- Drives a 3M toothed belt, 20 mm wide, with 32 teeth from a servo motor.
- Datum: the motor's flange face. The shaft is 14 mm thick and 30 long, with a 5 mm key from 4 to 29. A fixed pilot stands 3 mm high round it.
- Belt's middle: at 23.
- The motor can't bear the belt's pull alone, so a 6805 bearing (bore 25, width 7) supports this part from 37 to 44.
- Two belt flanges, bore 27, 1.5 thick, sit at the ends of the teeth. Each bore has a 0.5 mm chamfer on the side away from the belt, for staking.
- Peak torque 3.8 N m, 3,000 rpm, pull up to 450 N.
- The bearing's seat must run true within 0.02 mm.
- The shop buys its teeth ready cut. 400 a year.

The motor's shaft ends at 30 mm and the bearing starts at 37, so the pulley itself has to reach out and become the journal. It is 40 mm long, from 1 mm clear of the pilot to the bearing's far side.

From the motor outward come a hub of 27 x 8, teeth over 22 mm, a 3 mm collar for the outer flange and the bearing, and a 25 mm journal. The keyway runs right through. At the journal's undercut 2.7 mm of metal remains over its corners, so I choose C45 and not aluminium; steel also takes a ground bearing seat.

It is turned from toothed bar, bore and journal in one chucking, then broached. The journal is ground on an arbor in the bore, to run true with the motor. Two M4 set screws in the hub, 3.2 mm from its end, fix it: one presses on the key, the other on the shaft at a right angle.

The model, in FreeCAD:

```python
"""Motor pulley. z = 0 is the hub's end, 4 mm out from the motor's flange face, and z runs away from the motor."""

import FreeCAD as App
import Part
from FreeCAD import Vector
from math import pi, sqrt

SLIP = 0.02  # off a shaft that slides into its bore
PRESS = 0.01
LEAD_IN, SEAT_LEAD_IN = 0.5, 0.3  # chamfers of the journal's end; of the bore's two mouths
HTD_3M = dict(pitch=3, line=0.38, groove=(1.9, 1.2), tip=0.3)
SMALL_TEETH = 32
FLANGE_T = 1.5
STAKE, STAKE_GROOVE = 0.5, (0.8, 0.3)  # a vee rolled beside each flange fills its chamfer
REDUCTION_FACE = 22
SMALL_HUB = (27, 8)
COUNTER_BEARING, SMALL_COLLAR_L = dict(bore=25, width=7), 3  # 6805 on the motor pulley's free end, against the collar that carries its flange
SMALL_TEETH_END = SMALL_HUB[1] + REDUCTION_FACE
SMALL_PULLEY_L = SMALL_TEETH_END + SMALL_COLLAR_L + COUNTER_BEARING["width"]
SMALL_JOURNAL = dict(d=COUNTER_BEARING["bore"] + PRESS, start=SMALL_TEETH_END + SMALL_COLLAR_L, end=SMALL_PULLEY_L)  # k5, ground true to the bore
HUB_SET_SCREW_D, HUB_SCREW = 4, 3.2  # one on the key and one square to it, so far from the hub's end
UNDERCUT = dict(width=1.1, depth=0.2)  # the grinding wheel's run-out
MOTOR_KEY_W = 5
KEY_IN_HUB = {5: 2.3}
MOTOR_SHAFT_D = 14
RIGHT = Vector(1, 0, 0)
BACK = Vector(0, 1, 0)
UP = Vector(0, 0, 1)


def turned(corners):
    """A ring about z from the corners (radius, z) of its section."""
    points = [Vector(r, 0, z) for r, z in corners]
    section = Part.Face(Part.makePolygon(points + points[:1]))
    return section.revolve(Vector(0, 0, 0), UP, 360)


def keyed_bore(d, key_w, start, end):
    mouth = d / 2 + SEAT_LEAD_IN
    bore = turned([(0, start), (mouth, start), (d / 2, start + SEAT_LEAD_IN), (d / 2, end - SEAT_LEAD_IN), (mouth, end), (0, end)])
    keyway = Part.makeBox(d / 2 + KEY_IN_HUB[key_w], key_w, end - start, Vector(0, -key_w / 2, start))
    return bore.fuse(keyway)


def stake(bore, z, way):
    """The bead that holds a flange whose outer face is at z, and the groove that its metal comes from."""
    r, (wide, deep) = (bore - SLIP) / 2, STAKE_GROOVE
    return [(r, z - way * STAKE), (r + STAKE, z), (r, z), (r - deep, z + way * wide / 2), (r, z + way * wide)]


def pulley_section(belt, teeth):
    """Round grooves that blend into the lands."""
    radius, groove, tip = teeth * belt["pitch"] / (2 * pi) - belt["line"], belt["groove"][0] / 2, belt["tip"]
    root = Vector(radius - belt["groove"][1], 0, 0)
    centre = root + Vector(groove, 0, 0)
    along = ((radius - tip) ** 2 + centre.x ** 2 - (groove + tip) ** 2) / (2 * centre.x)
    blend = Vector(along, sqrt((radius - tip) ** 2 - along ** 2), 0)
    flank = centre + (blend - centre) * (groove / (groove + tip))
    land = blend * (radius / (radius - tip))
    crest = blend + ((flank - blend) + (land - blend)).normalize() * tip

    def below(p):
        return Vector(p.x, -p.y, 0)

    middle = App.Rotation(UP, 180 / teeth).multVec(Vector(radius, 0, 0))
    next_land = App.Rotation(UP, 360 / teeth).multVec(below(land))
    tooth = [
        Part.Arc(below(land), below(crest), below(flank)).toShape(),
        Part.Arc(below(flank), root, flank).toShape(),
        Part.Arc(flank, crest, land).toShape(),
        Part.Arc(land, middle, next_land).toShape(),
    ]
    return Part.Face(Part.Wire([edge.rotated(Vector(0, 0, 0), UP, k * 360 / teeth) for k in range(teeth) for edge in tooth]))


hub_d, hub_l = SMALL_HUB
hub_r, journal_r = (hub_d - SLIP) / 2, SMALL_JOURNAL["d"] / 2
start, end = SMALL_JOURNAL["start"], SMALL_JOURNAL["end"]
undercut_r, undercut_end = journal_r - UNDERCUT["depth"], start + UNDERCUT["width"]

blank = turned(
    [(0, 0), (hub_r, 0)]
    + stake(hub_d, hub_l - FLANGE_T, -1)[::-1]
    + stake(hub_d, SMALL_TEETH_END + FLANGE_T, 1)
    + [(hub_r, start), (undercut_r, start), (undercut_r, undercut_end), (journal_r, undercut_end),
       (journal_r, end - LEAD_IN), (journal_r - LEAD_IN, end), (0, end)]
)

toothed = pulley_section(HTD_3M, SMALL_TEETH).extrude(Vector(0, 0, REDUCTION_FACE))
toothed.translate(Vector(0, 0, hub_l))
pulley = blank.fuse(toothed).removeSplitter()

pulley = pulley.cut(keyed_bore(MOTOR_SHAFT_D, MOTOR_KEY_W, 0, SMALL_PULLEY_L))
for way in (RIGHT, BACK):
    pulley = pulley.cut(Part.makeCylinder(HUB_SET_SCREW_D / 2, hub_d, Vector(0, 0, HUB_SCREW), way))

result = pulley.removeSplitter()
Part.show(result)
```
